- Front half of a small tilting camera housing in a quadcopter's nose. The user turns it with a finger from level to straight down.
- Datum: the middle of the tilt axis, camera looking forward.
- Camera module: holder 8 x 8 x 4 mm with its back on the plane through the axis. A 6 mm lens barrel stands 3.8 mm ahead of it.
- Rear half: meets this one on the same plane, with 1.6 mm screw holes at 5.8 mm either side and 1 mm of plastic under the heads. The screws are 1.4 x 4 mm, thread-forming.
- Airframe: round seats of 3.1 mm in cheeks whose inner faces stand 9.4 mm either side, each about 1 mm thick.
- O-rings, 3 mm bore and 1 mm cord, sit on the axis between housing and cheeks and provide the friction.
- A bulkhead 9.6 mm behind the axis is there to stop the travel when the camera looks straight down.
- Dry use, 1 m falls, 100,000 a year.

The part has to hold the lens square, turn in the cheeks and close with screws. Moulded ABS does all three and takes thread-forming screws.

The housing is 17.2 mm wide, which leaves 0.8 mm to each cheek. That squeezes the 1 mm O-ring by a fifth. Half of each 3 mm pivot is moulded here and ends on the joint plane, so the mould opens straight.

A round seat meets the front of the holder 4.05 mm from the joint. The flats of the two screw bosses stand 8.1 mm apart at the joint and keep the module from turning. Their 1.1 mm pilots are 3.7 mm deep, enough for the 3 mm of screw that enters.

The 14 mm barrel ends 0.8 mm beyond the lens, so the glass doesn't touch a flat surface first. Two pads underneath reach 9.55 mm from the axis and meet the bulkhead at straight down.

The model, in build123d:

```python
"""Camera front, drawn looking along +z with y down; the tilt axis is x."""

import math
from functools import cache
from build123d import *

SMALL_WALL = 1.05
DRAFT = 1
SMALL_SCREW = (1.4, 4)
SMALL_PILOT = 1.1
SMALL_BOSS = 3.1
CAM_X, CAM_R, CAM_FRONT, BARREL_D, BARREL_END = 8.6, 8.8, 5.1, 14, 8.6
PIVOT_D = 3
PIVOT_END = 10.8
CAM_SCREW_X = 5.8
CAM_STOP = 9.55
HOLDER = 8
HOLDER_T = 4
LENS_D = 6


def lean(height, angle=DRAFT):
    return height * math.tan(math.radians(angle))


def post(at, d, z0, z1, angle=0.5):
    """A round post or core pin, d across at z0 and narrowing toward z1 by its draft."""
    height, foot = abs(z1 - z0), Plane((*at, z0), z_dir=(0, 0, z1 - z0))
    return Solid.make_cone(d / 2, d / 2 - lean(height, angle), height, foot) if angle else Solid.make_cylinder(d / 2, height, foot)


def rib(at, width, length, z0, z1, angle=0.5):
    """A drafted block, width x length at z0 and narrowing toward z1."""
    with BuildPart() as block:
        with BuildSketch(Plane((*at, z0), x_dir=(1, 0, 0), z_dir=(0, 0, z1 - z0))):
            Rectangle(width, length)
        extrude(amount=abs(z1 - z0), taper=angle)
    return block.part


def mouth(at, d, z, way):
    """The lead-in of a hole that runs from z along way."""
    return Solid.make_cone(d / 2 + 0.3, d / 2 - 0.2, 0.5, Plane((*at, z), z_dir=(0, 0, way)))


def camera_pivots(way):
    with BuildPart() as pivots:
        Cylinder(PIVOT_D / 2, 2 * PIVOT_END, rotation=(0, 90, 0))
        chamfer(pivots.edges().filter_by(GeomType.CIRCLE), 0.3)
        split(bisect_by=Plane.XY, keep=Keep.TOP if way > 0 else Keep.BOTTOM)
    return pivots.part


@cache
def camera_front_body(wall=0):
    with BuildPart() as body:
        add(rib((0, 0), 2 * (CAM_X - wall), 2 * (CAM_R - wall), 0, CAM_FRONT - wall, DRAFT))
        fillet([edge for edge in body.edges() if edge.center().Z > 1], 2.6 - wall)
        add(post((0, 0), BARREL_D - 2 * wall, 1, BARREL_END - wall, 2))
        fillet(body.edges().sort_by(Axis.Z)[-1], 1.2 - wall)
    return body.part


@cache
def make_camera_front():
    screws = [(side * CAM_SCREW_X, 0) for side in (-1, 1)]
    with BuildPart() as front:
        add(camera_front_body())
        add(camera_pivots(1))
        add([rib((side * (CAM_SCREW_X - 0.8), CAM_STOP - 0.7), 1.3, 1.4, 0, CAM_FRONT - 2) for side in (-1, 1)])  # stops for looking straight down
        add(camera_front_body(SMALL_WALL), mode=Mode.SUBTRACT)
        add(post((0, 0), LENS_D + 2.4, HOLDER_T + 0.05, BARREL_END - 0.5, -DRAFT))  # seat of the module
        with BuildSketch():  # screw bosses; their flats key the module
            with Locations(*((x * 1.04, y) for x, y in screws)):
                RectangleRounded(2 * (CAM_SCREW_X * 1.04 - HOLDER / 2) - 0.1, SMALL_BOSS + 1, 0.5)
        add(extrude(amount=BARREL_END, taper=-0.5, mode=Mode.PRIVATE) & camera_front_body(SMALL_WALL / 2))
        add([post(at, SMALL_PILOT, 0, SMALL_SCREW[1] - 0.3, 0) for at in screws] + [mouth(at, SMALL_PILOT, -0.05, 1) for at in screws], mode=Mode.SUBTRACT)
        add(post((0, 0), LENS_D + 0.25, HOLDER_T, BARREL_END, 0.6), mode=Mode.SUBTRACT)
        add(post((0, 0), LENS_D + 2.4, BARREL_END, BARREL_END - 0.6, 60), mode=Mode.SUBTRACT)  # lens hood
    return front.part


result = make_camera_front()
```
